- In a flooded outrunner motor this part carries the stator outside and the rotor's bearings inside.
- Datum: front face of a printed nylon base; z runs rearward, in mm.
- Base: reamed hole 8, 13 deep.
- Stator: bore 8, from z −15 to −3, bonded on. Its windings leave 12 across free as far as the base.
- Bearings: two plain flanged bushes, 5.5 outside, 4 long, for a 4 shaft. Their flanges seat at z −17.5 and z 13.
- Air gap 0.4; off-centre errors may use up 0.1 of it.
- Torque 0.18 N m at peak; thrust 12 N forward, 10 N rearward.
- Always in pool water when running.
- Eight a year.

The air gap decides this part. If base, stator and bearings were each located separately in nylon, their errors would add up. One turned tube locates them all, with stator seat and bush bore cut in one chucking so that they share an axis. The seat is 7.97 mm, 0.03 under the stator's bore, just enough for adhesive.

It is 6061 bar, 30.5 mm long, anodised against pool water. The 5.5 mm bore runs right through and leaves a wall of 1.2 mm at the seat.

A 10 mm shoulder, 3 mm long, fills the space between stator and base. It sets the stator's place and takes rearward thrust on the base; it clears the windings by 1 mm.

The shank is 8.08 mm for a press fit. Peak torque is 0.18 / 0.004 = 45 N at its surface; with 12 N of forward thrust that makes 47 N. Even if creep leaves only 2 MPa, the fit holds 2 × 302 × 0.2 = 121 N.

The part in CadQuery (millimetres):

```python
"""Thruster spindle. Z runs rearward, as in the brief, but the base's front face lies at z = 30 here."""

import cadquery as cq

BASE_Z = (30, 42)
BASE_PILOT = 1
SPINDLE_D, SPINDLE_Z, SPINDLE_SHOULDER, SPINDLE_PLAY, SPINDLE_PRESS = 8, 12.5, 10, 0.03, 0.08  # one turned tube centres both stator and rotor
BUSH_D = 5.5
STATOR_Z = (15, 27)

BASE_END = BASE_Z[1] + BASE_PILOT
SEAT_R, SHANK_R = (SPINDLE_D - SPINDLE_PLAY) / 2, (SPINDLE_D + SPINDLE_PRESS) / 2
SPINDLE_SEAT = [(SEAT_R - 0.3, SPINDLE_Z), (SEAT_R, SPINDLE_Z + 0.3), (SEAT_R, STATOR_Z[1]), (SPINDLE_SHOULDER / 2, STATOR_Z[1])]
SPINDLE_SHANK = [(SHANK_R - 0.3, BASE_END), (SHANK_R, BASE_END - 1), (SHANK_R, BASE_Z[0]), (SPINDLE_SHOULDER / 2, BASE_Z[0])]

# seat and bore are cut in one chucking: with the bushes' play, 0.07 of the 0.4 air gap is lost at most
result = (
    cq.Workplane("XZ")
    .polyline([(BUSH_D / 2, SPINDLE_Z), *SPINDLE_SEAT, *SPINDLE_SHANK[::-1], (BUSH_D / 2, BASE_END)])
    .close()
    .revolve(360, (0, 0, 0), (0, 1, 0))
)
```
